- The core of one half of a pool cleaner's driving roller. It carries a soft brush sleeve and joins two end plugs.
- Datum: roller axis; X from the roller's middle.
- Plugs: ABS, with faces at X 16 and X 150. Each has a cup 47.9 mm across and 18 mm deep that enters the tube and is fixed for good. Three keyways, 12.3 mm wide and 2.5 mm deep, lie at 120 degrees.
- Sleeve: soft rubber, bore 53.8 mm, with three inward ribs 5.8 mm wide and 2.5 mm deep, in line with the keyways. It is pushed on from one end and must not creep or turn.
- Torque: 4.8 N m when a stone jams the roller.
- Flooded with chlorinated water.
- 80,000 a year.

An extruded tube would need cutting and would have no taper to hold the sleeve. At 80,000 a year I mould it in ABS, which bonds well to the ABS plugs.

It is 134 mm long and drafted from its middle, by 0.55 degrees inside and out. Two cores meet in the middle, and that taper does useful work. The outside grows from 53.5 mm at the ends to 54.8 mm in the middle, so the 53.8 mm sleeve starts easily and then grips. The slots for its ribs narrow from about 6.5 to 5.2 mm in the same way.

The bore is 48 mm at each mouth, which leaves 0.1 mm on the diameter, or 0.05 mm a side, for glue round the cups. Three ridges, 12 mm wide, enter the plugs' keyways and carry wall round the outer slots. At 4.8 N m each of the three keys takes about 70 N, so the torque doesn't rest on glue or friction alone.

CAD program (build123d, mm):

```python
"""Roller tube. Drafted from its middle, inside and out. The brief's X is Z here."""

from build123d import *

CUT = Mode.SUBTRACT
DRAFT = 1
WALL = 3
BRUSH_END = 150
BAND_W = 24
TUBE_D = 54
TUBE_WALL = 3
KEYS = 3
KEY_W = 6
KEY_DEEP = 2.5
TUBE_DRAFT = 0.55
HALF_X = BAND_W / 2 + 1  # each roller is two halves, which part beside a band round its middle, BAND_W wide
TUBE_X = HALF_X + WALL


def prism(outline, z0, z1, angle=DRAFT):
    """An outline drawn out from z0 to z1, where it is narrower by its draft."""
    foot = Plane((0, 0, z0), z_dir=(0, 0, z1 - z0))
    with BuildPart(mode=Mode.PRIVATE) as solid:
        extrude(Pos(0, 0, z0) * outline, amount=abs(z1 - z0), dir=foot.z_dir)
        if angle:
            draft(solid.faces() - solid.faces().filter_by(Plane.XY), foot, angle)
    return solid.part


def keyed(d, grow=0, keys=(KEYS, KEY_W, KEY_DEEP)):
    """A circle with keyways, the roller tube's three unless others are given; grow makes them wider."""
    count, width, deep = keys
    with BuildSketch() as sketch:
        Circle(d / 2)
        with PolarLocations(d / 2, count):
            Rectangle(2 * deep, width + 2 * grow, mode=CUT)
    return sketch.sketch


middle = (TUBE_X + BRUSH_END) / 2
with BuildPart() as tube:
    for end in (TUBE_X, BRUSH_END):
        add(prism(keyed(TUBE_D + 0.8, -0.4), middle, end, TUBE_DRAFT))
        add(prism(keyed(TUBE_D - 2 * TUBE_WALL, TUBE_WALL), end, middle, TUBE_DRAFT), mode=CUT)

result = tube.part
```
